A customer's 60 mm square servo motor, with corners rounded to 5 mm, M5 holes on a 70 mm circle and 1.9 N m of peak torque, bolts to the end of a ball screw slide, and this part closes that end and seats the motor 5 mm out from the drive housing's face. The housing has M5 threads on the same circle, around an axis 41 mm above the slide's underside, and a round nose of 55.96 mm that stands 4.7 out and centres the motor's pilot. From the centre plane and underside there are M6 threads in the base at ±49.5, 10 high, and in the housing at ±41, 57 high, and M3 threads in the cover at ±47, 79 high; base and cover are 125 and 111 wide and 87 high together, and 1,200 parts are needed a year.

Sunk M6 heads set the thickness: 6.5 mm of counterbore and 5.5 under the head make 12. The motor must sit only 5 mm out, so it lies in a pocket 7 deep. A 74 mm circle clears the motor's sides, and four 13 mm lobes clear its corners around the screws.

The pocket's floor is the motor's seat. The M5 screws pass through it into the housing, so the motor's torque goes straight there. The centre bore is 56 mm and fits over the housing's nose, which ends 0.3 mm below the seat, so the motor bears on the floor and not on the nose.

The part is milled from 6061 plate in two set-ups, with the centre bore fine bored, and then anodised. Its outline follows base and cover, and the outer edge has a 0.5 mm chamfer.

The model, in CadQuery:

```python
"""Motor flange."""

import cadquery as cq

CLEAR = {3: 3.4, 4: 4.5, 5: 5.5, 6: 6.6}
CBORE = {3: 6, 4: 7.5, 6: 11}
M6_SINK = 6.5  # depth of an M6 counterbore
BREAK = 0.5  # chamfer on plates' edges and on the mouths of seats
AXIS_Z = 41  # height of the screw, and of the motor's pocket
WIDTH = 125
WALL_EDGE, WALL_TOP = 48, 53.5  # the wall's top slopes up between these heights
HEIGHT, CROWN_X = 87, 29
COVER_EAVES = 81
PORT_X, PORT_Z = 47, 79  # M3 screw ports
PLATE = 12
PLATE_X = 56  # half width beside the cover
LOW_SCREWS, HIGH_SCREWS = (49.5, 10), (41, 57)  # M6, into the base and into the drive housing
PORT_SINK = 4
POCKET, POCKET_DEEP, LOBE = 74, 7, 13  # the motor's square flange lies in this pocket and its four lobes
MOTOR_CIRCLE = 70
NOSE = 56
AFT = (0, 1, 0)
SIDES = (-1, 1)


def mirrored(half):
    return half + [(-x, z, r) for x, z, r in reversed(half)]


def plate_outline():
    return mirrored([(WIDTH / 2, 0, 2), (WIDTH / 2, WALL_EDGE, 3), (PLATE_X, WALL_TOP, 9), (PLATE_X, COVER_EAVES, 3), (CROWN_X, HEIGHT, 10)])


def pair(x, z):
    return [(s * x, z) for s in SIDES]


def aft_face(z=0):
    """A workplane on the plate's aft face, its origin at height z."""
    return cq.Workplane(cq.Plane(origin=(0, PLATE, z), xDir=(-1, 0, 0), normal=AFT))


corners = plate_outline()
part = cq.Workplane("XZ").polyline([(x, z) for x, z, _ in corners]).close().extrude(-PLATE)
for x, z, radius in corners:
    part = part.edges("|Y").edges(cq.selectors.NearestToPointSelector((x, PLATE / 2, z))).fillet(radius)
part = part.faces(">Y").edges().chamfer(BREAK)

# the motor's pocket, its lobes and screws
part = (
    part.copyWorkplane(aft_face(AXIS_Z))
    .pushPoints([(0, 0)])
    .hole(POCKET, POCKET_DEEP)
    .polarArray(MOTOR_CIRCLE / 2, 45, 360, 4)
    .hole(LOBE, POCKET_DEEP)
    .polarArray(MOTOR_CIRCLE / 2, 45, 360, 4)
    .hole(CLEAR[5], PLATE)
)

# the centre bore with its lead-in
part = (
    part.copyWorkplane(cq.Workplane("XZ", origin=(0, 0, AXIS_Z)))
    .pushPoints([(0, 0)])
    .cskHole(NOSE, NOSE + 2 * BREAK, 90, PLATE)
)

# the plate's screws and the screw ports
part = (
    part.copyWorkplane(aft_face())
    .pushPoints(pair(*LOW_SCREWS) + pair(*HIGH_SCREWS))
    .cboreHole(CLEAR[6], CBORE[6], M6_SINK, PLATE)
    .pushPoints(pair(PORT_X, PORT_Z))
    .cboreHole(CLEAR[3], CBORE[3], PORT_SINK, PLATE)
)

result = part
```
